We measure knee torque by how far the drive body rocks, up to 8 degrees each way about the knee axis. This part carries the magnet that the angle sensor reads.

From the knee axis, with x forward, y up the thigh and z away from the leg:
- It hangs under a steel lever, whose underside is at z = 62.5 and has M3 threads at (0, 49.5) and (0, 57).
- The magnet is 8 across and 2.5 thick. Its centre is at (-27.8, 43.6) and its free face at z = 56.
- The chip is at (-30, 47), on a board whose top is at z = 53. Screw heads stand 2 mm above the board.
- A housing of radius 43 moves with the lever. Fixed posts begin at y = 56 behind x = -21, and springs at y = 63.

It carries only its own weight and the magnet's, in a dry, closed housing. It must not disturb the field. We need 120 a year.

The load is tiny, but the magnet has to sit beside the lever and 6.5 mm below its underside. That makes an odd, stepped shape, which PA12 printed from powder gives in one piece. It is also non-magnetic.

A pad 8 mm wide takes both screws in 3.4 mm holes, so the arm can't turn on the lever. From there a 3 mm thick, 6 mm wide arm curves round the housing. The whole part keeps at least 2.5 mm clear of the 43 mm radius, and the arm stays below the fixed posts through the full rocking angle.

At its end a boss 10.6 across reaches down to z = 56, 1 mm above the board's screw heads. Its pocket is 8.2 across and 2.5 deep, open toward the chip, so the glued magnet lies flush. The wall round it is 1.2 mm.

The part in FreeCAD (millimetres):

```python
"""Magnet arm."""

import math
import FreeCAD as App
import Part
from FreeCAD import Vector

CLEAR = {2: 2.4, 2.5: 2.9, 3: 3.4, 4: 4.5, 5: 5.5, 6: 6.6}
PLAY = 0.2  # round printed pieces
MAGNET_T = 2.5
LEVER_Z = (62.5, 66.5)
ARM_SCREWS = [(0, 49.5), (0, 57)]
SPRING_SENSOR_AT = (-30, 47)
ARM_T, ARM_BOTTOM = 3, 56
ARM_MAGNET_D, ARM_MAGNET_OFFSET = 8, 4  # magnetised along its travel; it passes beside the chip, so that the field there turns with the deflection

ARM_MAGNET_AT = tuple(v * (1 - ARM_MAGNET_OFFSET / math.hypot(*SPRING_SENSOR_AT)) for v in SPRING_SENSOR_AT)


def slot(start, end, width, z, height):
    """Upright slot along y, between two end centres."""
    r = width / 2
    (x, y0), (_, y1) = start, end
    wire = Part.Wire([
        Part.LineSegment(Vector(x + r, y0, z), Vector(x + r, y1, z)).toShape(),
        Part.Arc(Vector(x + r, y1, z), Vector(x, y1 + r, z), Vector(x - r, y1, z)).toShape(),
        Part.LineSegment(Vector(x - r, y1, z), Vector(x - r, y0, z)).toShape(),
        Part.Arc(Vector(x - r, y0, z), Vector(x, y0 - r, z), Vector(x + r, y0, z)).toShape(),
    ])
    return Part.Face(wire).extrude(Vector(0, 0, height))


def curved_bar(points, width, z, height):
    """Bar along the arc through three points; its square ends lie within the slot and the post."""
    path = [Vector(x, y, z) for x, y in points]
    circle = Part.Circle(*path)
    centre, radius = circle.Center, circle.Radius
    outer = [centre + (p - centre) * ((radius + width / 2) / radius) for p in path]
    inner = [centre + (p - centre) * ((radius - width / 2) / radius) for p in path]
    wire = Part.Wire([
        Part.Arc(*outer).toShape(),
        Part.LineSegment(outer[2], inner[2]).toShape(),
        Part.Arc(inner[2], inner[1], inner[0]).toShape(),
        Part.LineSegment(inner[0], outer[0]).toShape(),
    ])
    return Part.Face(wire).extrude(Vector(0, 0, height))


arm_z = LEVER_Z[0] - ARM_T
arm = slot(ARM_SCREWS[0], ARM_SCREWS[1], 8, arm_z, ARM_T)
bar = curved_bar([ARM_SCREWS[0], (-15, 48), ARM_MAGNET_AT], 6, arm_z, ARM_T)
post = Part.makeCylinder((ARM_MAGNET_D + 2.6) / 2, LEVER_Z[0] - ARM_BOTTOM, Vector(*ARM_MAGNET_AT, ARM_BOTTOM))
arm = arm.multiFuse([bar, post]).removeSplitter()

holes = [Part.makeCylinder((ARM_MAGNET_D + PLAY) / 2, MAGNET_T, Vector(*ARM_MAGNET_AT, ARM_BOTTOM))]
holes += [Part.makeCylinder(CLEAR[3] / 2, ARM_T, Vector(x, y, arm_z)) for x, y in ARM_SCREWS]
arm = arm.cut(holes)

result = arm
Part.show(result)
```
